Where a check valve's shaft leaves the wet chamber, this bushing carries it and takes its end thrust.

- Stainless shaft: 13.9 mm, swinging through about 55 degrees
- Housing: reamed bore of 18 mm. The chamber wall is 34.5 mm inboard of a steel washer, 14.1 mm inside, that closes the bore
- The shaft has a 17.8 mm shoulder, which stands 0.2 mm inside the chamber wall when centred
- Thrust outward: 288 N in service, 455 N on test; it must pass to the washer
- Side load: about 320 N, mostly at the outer end
- Wet with water or mildly corrosive liquid; no grease
- Must come out by hand with the shaft
- 600 a year

With no grease and a stainless shaft, a filled bearing grade of PTFE is the safe choice: it runs dry or wet and does not gall. It is turned, reamed and parted from rod.

The length is the full 34.5 mm from chamber wall to washer, so the shaft's shoulder pushes on one end and the washer supports the other. Neither the housing nor a press fit has to hold the thrust. On the inner face, 288 N over about 82 mm² is 3.5 MPa, and 5.5 MPa on test.

The 14 mm bore leaves 0.1 mm of play on the shaft's diameter. The outside is 17.95 mm, a slip fit, so the shoulder draws the bushing out when the shaft is pulled. The leading end has only a 0.3 mm chamfer, because a larger one would eat into the thrust face.

The model, in FreeCAD:

```python
"""Drive bushing. Its inner end takes the shaft's thrust, and hands it on to the packing washer."""

import FreeCAD as App
import Part
from FreeCAD import Vector

POCKET_HALF = 17.5
SHAFT_D = 14
SLIP = 0.05
BUSH_D = 18
DRIVE_LEAD = 0.3
BOX_FLOOR = 52
bore = SHAFT_D
length = BOX_FLOOR - POCKET_HALF
lead = DRIVE_LEAD

bush = Part.makeCylinder((BUSH_D - SLIP) / 2, length)
top_edges = [e for e in bush.Edges if e.BoundBox.ZMin > length / 2]
bush = bush.makeChamfer(lead, top_edges)
bush = bush.cut(Part.makeCylinder(bore / 2, length + 2, Vector(0, 0, -1)))

result = bush
Part.show(result)
```
